The drum is the outer wall and front frame of a round desk clock, and turns on a vertical axis through its centre. Distances are from that centre, forward positive. Two M3 rivet bushes with 4.2 mm shanks sit in its wall on the axis, their seats 50 mm out; the stand passes at 53.1 mm. From behind it takes a dial 98 mm across, up to 5.1 mm, then a ring 93.2 mm across up to 13.4 mm, then a lens with an 88 mm flange and an 81.6 mm step that shows in front. A foam gasket, 82 to 88 mm across, ends at 16.4 mm and pushes forward with about 27 N. A back cover 98 mm across enters to -2.5 mm. Two steel lugs, inside at three and nine, hold the dial. At least 70 mm of dial must show. Satin pewter colour, indoors, 20,000 a year.

Everything loads from behind and is pushed forward, so the drum is a cup with a window in its floor. At this volume I draw it in 0.8 mm DC01 steel, buff it and plate it with satin nickel. The two lugs are separate parts, welded in before the buffing, because welding would scorch the nickel.

The band is 100 mm across, which leaves a 98.4 mm bore: 0.2 mm all round for dial and cover. From 7 mm forward the wall tapers in, following the smaller ring and lens, and gives the front a bezel. Nothing is undercut, so the punch comes straight out.

The window is 82 mm, 0.2 mm clear of the lens's step all round. The lip behind it stays flat out to 88 mm, where the gasket seals. The back edge lies at -6.5 mm, so the cover reaches 4 mm inside.

The two 4.3 mm holes for the bushes are pierced after drawing, so that the draw can't pull them out of line.

The model, in CadQuery:

```python
"""Drum, from its centre: Z points forward, and the vertical axis it turns on is Y."""

import cadquery as cq

SHEET = 0.8  # wall thickness
CASE_R = 50
PIVOT_HOLE = 4.3
DRUM_EDGE = -6.5
DRUM_BAND, DRUM_FRONT, BEZEL_R, WINDOW_R, BAND_BLEND_R, BEZEL_EDGE_R = 7, 17.2, 46.5, 41, 14, 3


drum = (
    cq.Workplane("XZ")
    .polyline([(0, DRUM_EDGE), (CASE_R, DRUM_EDGE), (CASE_R, DRUM_BAND), (BEZEL_R, DRUM_FRONT), (0, DRUM_FRONT)])
    .close()
    .revolve(360, (0, 0, 0), (0, 1, 0))
    .edges(cq.selectors.NearestToPointSelector((0, 0, DRUM_BAND))).fillet(BAND_BLEND_R)
    .edges(cq.selectors.NearestToPointSelector((0, 0, DRUM_FRONT))).fillet(BEZEL_EDGE_R)
    .faces("<Z").shell(-SHEET)
    .faces(">Z").workplane(origin=(0, 0, 0)).hole(2 * WINDOW_R)
    .cut(cq.Workplane("XZ").circle(PIVOT_HOLE / 2).extrude(2 * CASE_R, both=True))
)

result = drum
```
